- One of three contacts round a motor's commutator; it passes current from the brushes to the coils.
- Datum: the face of the hub's flange pocket under its solder end; distances run along the axis.
- Hub: plastic, 4.2 mm across, with a pocket 1.3 mm wide and 0.4 mm deep in its flange for each segment.
- Hoop: bore 5.0 mm, 0.7 mm wide, from 0.8 to 1.5 mm, pressed over all three.
- Brushes: 2.4 mm wide round the axis, from 1.9 to 4.1 mm, on a 5.0 mm running diameter.
- Ring varistor: 6.6 to 8.6 mm across, soldered to every segment at 0.4 mm, together with the coil wires.
- Up to 5.6 A and 9,900 rpm; neighbouring segments must not touch.
- The yearly need is 150,000.

It has to conduct, take solder and be formed, so it is copper strip, 0.4 mm thick, blanked and pressed round.

The curved part spans 112° and is formed to 5.1 mm outside, which leaves 0.05 mm for glue over the hub. The hoop grips it there. Beyond the hoop the surface is turned to 5.0 mm once the rotor runs on its own bearings, because three glued pieces never make a true circle. That track runs from 1.5 to 5 mm and covers the brush with room at both ends. About 0.4 mm of air stays between neighbours.

At its foot a tag, 1.2 mm wide, bends outward into the hub's pocket, which keeps the segment from creeping round. It reaches 4.4 mm from the axis, just past the varistor's edge, so there is copper under the ring's full width to solder to. The bend has a 0.4 mm radius and ends where the hoop begins.

The model, in build123d:

```python
"""Commutator segment."""

import math
from build123d import *

KEY_W = 0.9
KEY_REACH = 2.1
COMMUTATOR_D, SEGMENT_D = 5, 5.1  # as trued on the rotor, and as formed
SEGMENT_T, SEGMENT_L, SEGMENT_ARC, SEGMENT_BEND_R = 0.4, 5, 112, 0.4
TAG_W, TAG_REACH = 1.2, 4.4
HOOP_D, HOOP_L = 6.4, 0.7


def polar(radius, degrees):
    return radius * math.cos(math.radians(degrees)), radius * math.sin(math.radians(degrees))


def around(radius, angles, z=0):
    """Places on a circle, each with its x pointing outward."""
    return [Location((*polar(radius, angle), z), (0, 0, angle)) for angle in angles]


def section(corners):
    """The half section of a round piece, from corners (r, z) or (r, z, radius)."""
    with BuildSketch(Plane.XZ) as half:
        Polygon(*[corner[:2] for corner in corners], align=None)
        for r, z, radius in (corner for corner in corners if len(corner) == 3):
            fillet(half.vertices().sort_by_distance((r, z, 0))[0], radius)
    return half.sketch


def turned(corners):
    with BuildPart() as body:
        revolve(section(corners), Axis.Z)
    return body.part


def ring(d, bore, length):
    with BuildPart() as body:
        with BuildSketch():
            Circle(d / 2)
            Circle(bore / 2, mode=Mode.SUBTRACT)
        extrude(amount=length)
    return body.part


def key_grooves(angles, width=KEY_W, reach=KEY_REACH):
    with BuildSketch() as grooves:
        with Locations(around(0, angles)):
            Rectangle(reach, width, align=(Align.MIN, Align.CENTER))
    return grooves.sketch


def segment_form(inset, reach=TAG_REACH, length=SEGMENT_L, below=0):
    """What lies behind the segment's running face (inset 0) or its back (inset SEGMENT_T). The tag lies on z = 0."""
    r, z = SEGMENT_D / 2 - inset, SEGMENT_T - inset
    return turned([(0, -1 - below), (reach, -1 - below), (reach, z), (r, z, SEGMENT_BEND_R + inset), (r, length), (0, length)])


shoulder = SEGMENT_T + SEGMENT_BEND_R
with BuildPart() as outline:
    with BuildSketch(Plane.XY.offset(shoulder)):
        with Locations((polar(SEGMENT_D / 2, SEGMENT_ARC / 2)[0], 0)):
            Rectangle(COMMUTATOR_D, COMMUTATOR_D, align=(Align.MIN, Align.CENTER))
    extrude(amount=SEGMENT_L)
    extrude(key_grooves([0], TAG_W, TAG_REACH), shoulder)
with BuildPart() as segment:
    add(segment_form(0))
    add(segment_form(SEGMENT_T), mode=Mode.SUBTRACT)
    add(outline.part, mode=Mode.INTERSECT)
    with Locations((0, 0, shoulder + HOOP_L)):
        add(ring(HOOP_D, COMMUTATOR_D, SEGMENT_L), mode=Mode.SUBTRACT)

result = segment.part
```
